Painted auger shafts of 22 to 32 mm will lie in a powder-coated steel fork on a vehicle rack. Design what goes between them, 6,000 a year, replaceable by the owner without tools.

The fork is 5 mm thick. Heights are from the foot of its post, widths from its centre line. It is 54 mm wide at 122.5 mm and widens to 62 mm at the tips, which are rounded to 5.5 mm about points 25.5 mm out at 179.5 mm. The saddle has a 15.5 mm radius about a point at 146 mm; straight flanks join it to the tips. A 32 mm shaft must still go in between the tips.

Below, a washer 22.2 mm across sits on the front face, 14.5 mm left of centre at 111 mm. The shaft presses down with up to 470 N in jolts. Expect -30 to +40 °C, sun and salt.

The fork is wider at its tips than at its root, so a soft sleeve can hold itself on. Its mouth stretches from 54 to 62 mm, 15%, as it is pushed on warm, and closes again below the flare. That calls for a soft TPE and no fastener.

The wall is 2.5 mm round the fork's edges and 3 mm on its faces, 11 mm thick in all. It leaves 35 mm between the tips, so a 32 mm shaft goes in, and a saddle of 13 mm radius. A shaft over 26 mm does not reach the saddle: one of 32 mm rests on the flanks, 23 mm higher but still between the tips. The flanks lean only 7.4°, so it wedges there, and 470 N down presses each flank with up to 1,800 N if friction takes none of it. The wall must be tried under that load before the mould is cut. Even walls suit injection moulding: two halves part along the middle of the edge, round a flat forked core, and the warm sleeve is stripped off the core.

The lower edge stops at 122.5 mm, just above the washer, and has a shallow arch. The faces' edges are rounded to 1.5 mm, so the shaft meets no sharp rim. The gate leaves a 3 mm stub low on the right side, where no shaft touches it.

CAD program (CadQuery, mm):

```python
"""Fork cover. A soft sleeve, stretched over the prongs; their flare keeps it on."""

from math import asin, atan2, cos, hypot, sin
import cadquery as cq

T = 5  # the thickness of the steel fork
LEG_WIDTH = 54
FORK_Z = 122.5
TIP_X, TIP_Z, TIP_R = 25.5, 179.5, 5.5  # the steel prongs inside the cover
SADDLE_Z, SADDLE_R = 146, 15.5
COVER_WALL, COVER_T, COVER_EDGE, COVER_CORNER = 2.5, 11, 1.5, 2
ARCH_SPAN, ARCH_RISE, ARCH_BLEND = 36, 1.5, 40
NIB_D, NIB_X, NIB_Z = 3, 32, 126.5  # the stub of the gate


def fork_outline(y, wall=0):
    """Both prongs and the saddle, grown by a wall. The flanks are tangent to the tips and to the saddle.

    The outline lies at y and is open at the foot, from the right side to the left.
    """
    flare = (TIP_X - LEG_WIDTH / 2, TIP_Z - FORK_Z)
    mouth = (TIP_X, TIP_Z - SADDLE_Z)
    outer = atan2(*flare) + asin(TIP_R / hypot(*flare))
    inner = atan2(*mouth) - asin((TIP_R + SADDLE_R) / hypot(*mouth))
    tip_r, saddle_r = TIP_R + wall, SADDLE_R - wall

    foot_x = LEG_WIDTH / 2 + wall / cos(outer)
    side_x, side_z = TIP_X + tip_r * cos(outer), TIP_Z - tip_r * sin(outer)
    top_x, top_z = TIP_X - tip_r * cos(inner), TIP_Z + tip_r * sin(inner)
    flank_x, flank_z = saddle_r * cos(inner), SADDLE_Z - saddle_r * sin(inner)
    return (
        cq.Workplane("XZ", origin=(0, y, 0))
        .moveTo(foot_x, FORK_Z)
        .lineTo(side_x, side_z)
        .threePointArc((TIP_X, TIP_Z + tip_r), (top_x, top_z))
        .lineTo(flank_x, flank_z)
        .threePointArc((0, SADDLE_Z - saddle_r), (-flank_x, flank_z))
        .lineTo(-top_x, top_z)
        .threePointArc((-TIP_X, TIP_Z + tip_r), (-side_x, side_z))
        .lineTo(-foot_x, FORK_Z)
    )


def at_foot(edge, x_min, x_max):
    """Whether an edge lies at the foot of the cover, between two distances from the middle."""
    center = edge.Center()
    return abs(center.z - FORK_Z) < 0.01 and x_min < abs(center.x) < x_max


cover = (
    fork_outline(COVER_T / 2, COVER_WALL)
    .lineTo(-ARCH_SPAN / 2, FORK_Z)
    .threePointArc((0, FORK_Z + ARCH_RISE), (ARCH_SPAN / 2, FORK_Z))
    .close()
    .extrude(COVER_T)
)
cover = (
    cover.edges("|Y")
    .filter(lambda e: at_foot(e, 0, ARCH_SPAN / 2 + 1))
    .fillet(ARCH_BLEND)
)
cover = (
    cover.edges("|Y")
    .filter(lambda e: at_foot(e, LEG_WIDTH / 2, NIB_X))
    .fillet(COVER_CORNER)
)
cover = cover.faces("|Y").edges().fillet(COVER_EDGE)

nib = (
    cq.Workplane("YZ", origin=(LEG_WIDTH / 2, 0, NIB_Z))
    .circle(NIB_D / 2)
    .extrude(NIB_X - LEG_WIDTH / 2)
)
fork = fork_outline(T / 2).close().extrude(T)

result = cover.union(nib).cut(fork)
```
